The flight battery of a small aircraft comes out through its crown after every flight. Design the lid for that opening. One hand in a glove must take it off without tools, and it must stay on in flight and keep light rain out.

The crown is flat round the opening. Take its surface as z = 0 and the opening's middle as datum:
- A raised rim surrounds the opening: 120 x 172 outside, corners of radius 12, 3.3 high, 1.2 thick.
- Inside the rim, at (±51, ±64), the crown is solid, 9 across and 4 deep. Whatever holds the lid may go in there.
- The tail is toward +y, with free space beyond the rim there.

The lid carries nothing. Every gram costs flight time, so aim below 50 g. One each, 20 a year.

A lid that comes off after every flight shouldn't have screws to lose. Four pairs of 6 x 3 magnets hold it, one at each solid corner. Their grip in flight is still to be tested.

It is a shallow tray of PA12, powder-printed on edge so that the flat top warps less. Top and skirt are 1.2 thick; the top weighs about 26 g. Two ribs, 1 thick, stiffen it across.

The skirt laps over the raised rim with 0.3 of play, so rain would have to climb 3.3 to get in. It ends 0.5 above the crown, which lets water run out. The lid's underside stays 0.2 above the rim, so the magnets meet before the plastic does.

At the tail a tab 28 wide stands out 20 beyond the skirt, for a gloved finger. The skirt under it is thickened to 3.7, since the pull starts there.

The tab stands on an upright web over the thickened skirt, with its underside 20 above the crown. A tab 2.2 thick and level with the lid's top would leave only 2.5 there, and no gloved finger gets under that. Web and tab are 3 thick, and together weigh about 3 g.

CAD program (OpenSCAD, mm):

```openscad
// Battery hatch. Lies over the coaming on four pairs of magnets, and lifts off by the tab at its tail.

$fn = 96;

eps = 0.01;
PLAY = 0.3;
MAGNET = [6, 3];
MAGNET_SEAT = 6.2;
CORNERS = [[1, 1], [-1, 1], [-1, -1], [1, -1]];
CANOPY_WALL = 1.2;
COAMING = [120, 172];
COAMING_R = 12;
COAMING_HEIGHT = 3.3;
HATCH_MAGNETS = [51, 64];

top = COAMING_HEIGHT + 0.2;
back = COAMING[1] / 2 + 1;
out = COAMING[1] / 2 + 4;
tab_width = 28;
tab_r = 2;

function about(middle, width) = [middle - width / 2, middle + width / 2];

// A box between two values on each axis.
module block(xs, ys, zs) {
    translate([xs[0], ys[0], zs[0]])
        cube([xs[1] - xs[0], ys[1] - ys[0], zs[1] - zs[0]]);
}

// A rounded rectangle, extruded between two heights.
module window(xs, ys, radius, span) {
    translate([0, 0, span[0]])
        linear_extrude(span[1] - span[0])
            offset(r = radius) offset(delta = -radius)
                translate([xs[0], ys[0]])
                    square([xs[1] - xs[0], ys[1] - ys[0]]);
}

// The coaming's outline, grown on all sides.
module lid(grow, span) {
    window(about(0, COAMING[0] + 2 * grow), about(0, COAMING[1] + 2 * grow),
           COAMING_R + grow, span);
}

module four(x, y) {
    for (c = CORNERS)
        translate([c[0] * x, c[1] * y, 0])
            children();
}

// the tab, on a web that lets a gloved finger under it
module tab() {
    block(about(0, tab_width), [back, out], [top, 23]);
    translate([0, 0, 20])
        linear_extrude(3)
            hull() {
                translate([-tab_width / 2, back])
                    square([tab_width, out - back]);
                // the tab's outer corners
                for (sx = [-1, 1])
                    translate([sx * (tab_width / 2 - tab_r), out + 20 - tab_r])
                        circle(tab_r);
            }
}

difference() {
    union() {
        difference() {
            lid(PLAY + CANOPY_WALL, [0.5, top + CANOPY_WALL]);
            lid(PLAY, [0, top]);
        }
        tab();
        window(about(0, COAMING[0] - 2 * COAMING_R), [COAMING[1] / 2 + PLAY, out],
               1, [0.5, top + CANOPY_WALL]);
        for (y = [-30, 30])
            block([-52, 52], about(y, 1), [0.5, top + eps]);
        four(HATCH_MAGNETS[0], HATCH_MAGNETS[1])
            translate([0, 0, 0.2])
                cylinder(d = 9, h = top);
    }
    four(HATCH_MAGNETS[0], HATCH_MAGNETS[1])
        cylinder(d = MAGNET_SEAT, h = MAGNET[1]);
}
```
